- Closes the jaw case of a three-finger gripper against coolant, and keeps three ejector bushes in their seats.
- Datum: gripper axis, body's top face; arms at 0°, 120°, 240°, flat to radius 69 and 41 mm wide, with edges rounded 1.5. Between the arms the outline runs straight from (45.5, ±20.5) on each arm to a valley at radius 33, and these corners are rounded 9.
- Under it on each arm: a slot 22 wide to radius 59.5, and an O-ring of 1.5 mm cord in a groove 1.15 deep round all three slots.
- M2.5 threads on each arm at (33, ±16.5) and (62.5, ±13.6).
- Bushes at radius 25, between the arms: shoulder ⌀12.6 below the face, neck ⌀10 standing through. Springs press up on each with 37 N.
- Fingers sweep across 3 mm above the face.
- Inside pressure within 50 mbar. Two per head, 300 a year.

The room above decides the thickness. Fingers pass at 3 mm, so the cover is 2.5 mm sheet and leaves 0.5 mm. For the same reason its twelve screws are countersunk; their heads go 1.45 mm deep.

Pressure hardly loads it. Its work is to squeeze the O-ring by (1.5 - 1.15) / 1.5 = 23% all the way round, and four screws on each arm keep it down along both sides of the slot. The three bushes add 112 N. Holes of 10.5 mm let their necks through and hold back the 12.6 mm shoulders.

It is laser-cut from 5052-H32, which needs no tool for 300 a year. The holes are then drilled and countersunk in a jig, and the cover is anodised. The outline follows the body's top, set in by 1.5 mm along the sides to stay on the flat inside the rounded edge.

CAD program (build123d, mm):

```python
"""Cover."""

from math import cos, hypot, radians, sin, sqrt
from build123d import *

DOWN = (Align.CENTER, Align.CENTER, Align.MAX)
CLEARANCE = {2.5: 2.7, 3: 3.4, 4: 4.5, 5: 5.5, 6: 6.6, 8: 9}
SUNK_HEAD = {2.5: (5.6, 1.5), 3: (6.72, 2), 8: (17.92, 5)}  # ISO 10642: head, key
ARMS = (0, 120, 240)
FLANKS = LABEL_SIDE, PORT_SIDE, SENSOR_SIDE = (60, 180, 300)
ROOT_R = 45.5
VALLEY_R = 33
ARM_W, ARM_R, ARM_EDGE = 41, 71.5, 1.5
UPPER_FILLET = 9
PLATE_T = 2.5
BODY_R = ARM_R - PLATE_T
COVER_T, COVER_R = 2.5, 68.5
COVER_SCREWS = ((33, 16.5), (62.5, 13.6))
PIN_R = 25
PIN_BUSH_HOLE = 10.5


def turned(place, angle):
    """A place (along, across) on the arm or flank at that angle, as x and y."""
    a = radians(angle)
    return (place[0] * cos(a) - place[1] * sin(a), place[0] * sin(a) + place[1] * cos(a))


def both(place):
    return [place, (place[0], -place[1])]


def thrice(places, angles=ARMS):
    return [turned(place, angle) for angle in angles for place in places]


def above(places, z):
    return [Pos(x, y, z) for x, y in places]


PIN_HOLES = thrice([(PIN_R, 0)], FLANKS)
COVER_HOLES = thrice([place for at in COVER_SCREWS for place in both(at)])


def hole(places, d, depth):
    with Locations(*places):
        Cylinder(d / 2, depth, align=DOWN, mode=Mode.SUBTRACT)


def cone(places, d, down_to):
    """A 90 degree countersink or lead-in."""
    with Locations(*places):
        Cone(down_to / 2, d / 2, (d - down_to) / 2, align=DOWN, mode=Mode.SUBTRACT)


def vertices_at(sketch, places):
    return [v for v in sketch.vertices() if any(hypot(v.X - x, v.Y - y) < 0.01 for x, y in places)]


def armed(half, radius=0, root=0):
    """A three-armed outline from the corners of one side of an arm, outermost first; the corner numbered root is rounded."""
    with BuildSketch() as outline:
        Polygon(*thrice([(r, -t) for r, t in half[::-1]] + [(r, t) for r, t in half if abs(t - r * sqrt(3)) > 0.01]), align=None)
        if radius:
            fillet(vertices_at(outline, thrice(both(half[root]))), radius)
    return outline.sketch


def upper_outline(r=BODY_R, inset=0):
    root, valley = (ROOT_R, ARM_W / 2 - inset), turned((VALLEY_R - inset, 0), LABEL_SIDE)
    with BuildSketch() as outline:
        add(armed([(r, root[1]), root, valley]))
        fillet(vertices_at(outline, thrice([*both(root), valley])), UPPER_FILLET)
    return outline.sketch


def cover_outline():
    with BuildSketch() as outline:
        add(upper_outline(COVER_R, ARM_EDGE))
        fillet(vertices_at(outline, thrice(both((COVER_R, ARM_W / 2 - ARM_EDGE)))), ARM_EDGE)
    return outline.sketch


with BuildPart() as cover:
    extrude(cover_outline(), amount=COVER_T, dir=(0, 0, 1))
    hole(above(PIN_HOLES, COVER_T), PIN_BUSH_HOLE, COVER_T)
    hole(above(COVER_HOLES, COVER_T), CLEARANCE[2.5], COVER_T)
    cone(above(COVER_HOLES, COVER_T), SUNK_HEAD[2.5][0], CLEARANCE[2.5])

result = cover.part
```
